- Holds battery and circuit board under a window in the forearm shell of an artificial arm. Datum: a point 3.5 mm off the forearm's axis, z out through the window's middle.
- Battery pack: 52 × 22 mm, from z -18 to 16, with leads. It is two lithium polymer cells, each 10 mm thick across the 22 mm. A foam pad between pack and board holds it down.
- Board: 68 × 22 × 1 mm, underside at z 18. Leads leave it at both ends and along the sides.
- Lid: 70 × 28 mm with 5 mm corners, underside at z 25. Two 2.2 mm tapping screws at ±31.5 mm along go through lid and board down to z 12.
- Shell: nylon, with a smooth oval inside that narrows from about 73 × 83 mm at the elbow end of the window to 57 × 62 mm at the wrist end. The window is 70.4 × 28.4 mm.
- Wrist motor: 12 mm in diameter, beside the pit from x -11 to 57, with x toward the wrist. Its middle is at y -21.2, z -3.2.
- Service staff change the pack through the window.
- 500 a year.

The shell is moulded over a core that leaves through its open end, and a pocket inside would trap that core. So the well is a part of its own, bonded under the window. Its upper edge follows the shell's inside, which gives the glue a close, curved seat. It is moulded in PA6-GF30 like the shell, so both take the same adhesive and swell alike.

A pit for the pack lies under a wider tray for the board. The pit is 52.8 × 24.4 mm at its floor, 0.4 mm clear of a new pack at each end and 1.2 mm at each side. Walls and floor are 1.6 mm thick. The pit's walls have 0.6° of draft, outside and in, so they keep one thickness and draw from a plain two-part mould.

The pit's width leaves room for an ageing pack. Lithium polymer cells can swell by about a tenth of their thickness, here 2 mm in all. A pit 22.6 mm wide would fit a new pack closely, but leave only 0.6 mm at its floor: the pack would jam and be squeezed. At 24.4 mm, a swollen pack still has 0.4 mm to spare, and the pit clears the wrist motor by 1.2 mm. The cuts beside the board are 27.4 mm across.

Two bosses beyond the pit's ends take the lid's screws, in 1.7 mm holes drilled after moulding. Openings 20 mm wide through both ends of the tray, and cuts beside the board, let the leads pass.

The part in CadQuery (millimetres):

```python
"""Right battery well. A tray for the board over a pit for the pack, bonded under the shell's window"""

import math
import cadquery as cq

FOREARM_ROWS = [(-290, -47.3, 47.3, -80, 104, (4, 2.4), -19), (-255, -46.8, 46.8, -79, 88, (3.9, 2.4), -20), (-220, -46.3, 46.3, -78, 58, (3.5, 2.4), -21), (-190, -45.6, 45.6, -75, 32, (2.9, 2.3), -21),
                (-156, -43, 43, -69, 29.7, (2.4, 2.2), -20), (-120, -39, 39, -59, 29.1, 2.2), (-80, -34, 34, -46, 28.55, 2.1), (-40, -30, 30, -35, 28, 2), (0, -27.5, 27.5, -27.5, 27.5, 2)]
FOREARM_WALL = 2.5
DRAFT = 0.6
LYING = cq.Plane((0, 0, 0), (1, 0, 0), (0, 1, 0))  # forearm rows rise toward the upper arm
WELL_AT, WELL_LEAN, WELL, LID, LID_SCREW = (-88, -2.2, -2.7), 40, (52.8, 24.4, -18, 25), (70, 28, 6), 31.5  # the well's width lets the pack swell by 2
ARM_BOARD_Z = 18
ARM_BOARD_HOLES = [(-LID_SCREW, 0), (LID_SCREW, 0)]


def cross_section(x, y0, y1, z0, z1, n, mid):
    """The outline across X at x: y0 to y1 wide at height mid, z0 to z1 high. n: 2 an ellipse, 3 full, 6 nearly square; (above, below)."""
    y, half, edges = (y0 + y1) / 2, (y1 - y0) / 2, []
    for high, power in zip((z1 - mid, z0 - mid), n):
        turns = [k * math.pi / 400 for k in range(401)]
        rise = [abs(math.sin(t)) ** (2 / power) if 0 < k < 400 else 0 for k, t in enumerate(turns)]
        fine = [cq.Vector(x, y + half * math.copysign(abs(math.cos(t)) ** (2 / power), math.cos(t)), mid + high * r) for t, r in zip(turns, rise)]
        run = [0]
        for a, b in zip(fine, fine[1:]):
            run.append(run[-1] + (b - a).Length)
        points = [fine[0]]
        for k in range(1, 12):
            s = run[-1] * k / 12
            i = max(j for j in range(400) if run[j] <= s)
            points.append(fine[i] + (fine[i + 1] - fine[i]) * ((s - run[i]) / (run[i + 1] - run[i])))
        points.append(fine[-1])
        ways = [cq.Vector(0, 0, way * high).normalized() * (run[-1] / 12) for way in (1, -1)]
        edges.append(cq.Edge.makeSpline(points, tangents=ways, parameters=list(range(13)), scale=False))
    return cq.Wire.assembleEdges(edges)


def even(rows):
    """Rows at even steps, on curves that pass through the given ones and never overshoot them: a loft through uneven sections bulges."""
    flat = [(*r[:5], *(r[5] if isinstance(r[5], tuple) else (r[5], r[5])), r[6]) for r in rows]
    steps = [math.hypot(b[0] - a[0], max(abs(v - u) for u, v in zip(a[1:5], b[1:5]))) for a, b in zip(flat, flat[1:])]
    rates = [[(v - u) / h for u, v in zip(a, b)] for a, b, h in zip(flat, flat[1:], steps)]
    slopes = [rates[0], *([2 * p * q / (p + q) if p * q > 0 else 0 for p, q in zip(a, b)] for a, b in zip(rates, rates[1:])), rates[-1]]
    out, count = [], min(max(round(sum(steps) / 15), 20), 40)
    for i in range(count):
        s, k = i * sum(steps) / (count - 1), 0
        while k < len(steps) - 1 and s > steps[k]:
            s, k = s - steps[k], k + 1
        t, h = s / steps[k], steps[k]
        r = [(1 + 2 * t) * (1 - t) ** 2 * a + t * (1 - t) ** 2 * h * p + t * t * (3 - 2 * t) * b + t * t * (t - 1) * h * q for a, b, p, q in zip(flat[k], flat[k + 1], slopes[k], slopes[k + 1])]
        out.append((*r[:5], (r[5], r[6]), r[7]))
    return out


def walled(rows, wall):
    slope = lambda k, i: (rows[min(k + 1, len(rows) - 1)][i] - rows[max(k - 1, 0)][i]) / (rows[min(k + 1, len(rows) - 1)][0] - rows[max(k - 1, 0)][0])
    return [(r[0], *(r[i] + wall * math.hypot(1, slope(k, i)) * (1 if i % 2 else -1) for i in range(1, 5)), *r[5:]) for k, r in enumerate(rows)]


def body(rows, wall, past=1.0):
    """The smooth room along X inside a wall through rows (x, y0, y1, z0, z1, n, mid), which runs past both open ends; mid may be left off."""
    rows = walled([(*r[:6], r[6] if len(r) > 6 else (r[3] + r[4]) / 2) for r in rows], wall)
    rows[0] = (rows[0][0] - past, *rows[0][1:])
    rows[-1] = (rows[-1][0] + past, *rows[-1][1:])
    return cq.Solid.makeLoft([cross_section(*r) for r in even(rows)])


def drafted(length, width, r, start, stop, taper=DRAFT, x=0):
    """Extrudes a rounded rectangle along z; it narrows on its way by the taper."""
    plan = cq.Sketch().rect(length, width).vertices().fillet(r)
    return cq.Workplane("XY", origin=(x, 0, start)).placeSketch(plan).extrude(stop - start, taper=taper)


def lid_plan(over):
    return LID[0] + 2 * over, LID[1] + 2 * over, 5 + over


lean = math.radians(-WELL_LEAN)
WELL_PLACE = cq.Location(cq.Plane(WELL_AT, (1, 0, 0), (0, math.cos(lean), math.sin(lean))))


def battery_well_outside():
    length, width, floor, _ = WELL
    under = ARM_BOARD_Z - 2
    room = body(FOREARM_ROWS, FOREARM_WALL + 0.03).moved(WELL_PLACE.inverse * cq.Location(LYING))
    outside = (
        drafted(*lid_plan(2.3), under, 40)
        .intersect(cq.Workplane(obj=room))
        .union(drafted(length + 4, width + 4, 2.4, under, floor - 1.6))
    )
    for x, y in ARM_BOARD_HOLES:  # a boss for each lid screw
        outside = outside.union(drafted((1.08 - 0.87) * abs(x), 4.8, 2.2, under, ARM_BOARD_Z - 8.5, x=(0.87 + 1.08) / 2 * x))
    return outside


def battery_well_room():
    length, width, floor, seat = WELL
    return (
        drafted(length, width, 0.5, floor, ARM_BOARD_Z, -DRAFT)
        .union(drafted(*lid_plan(-0.2), ARM_BOARD_Z, seat, -DRAFT))
        .union(drafted(*lid_plan(0.3), seat, 40, -DRAFT))
        # Ways for the leads, through both ends and beside the board
        .union(drafted(80, 20, 1, ARM_BOARD_Z, 40, -DRAFT))
        .union(drafted(25, width + 3, 2, ARM_BOARD_Z - 2.8, ARM_BOARD_Z, 0, x=-3.5))
    )


screw_holes = cq.Workplane("XY", origin=(0, 0, ARM_BOARD_Z)).pushPoints(ARM_BOARD_HOLES).circle(1.7 / 2).extrude(-9)

result = battery_well_outside().cut(battery_well_room()).cut(screw_holes)
```
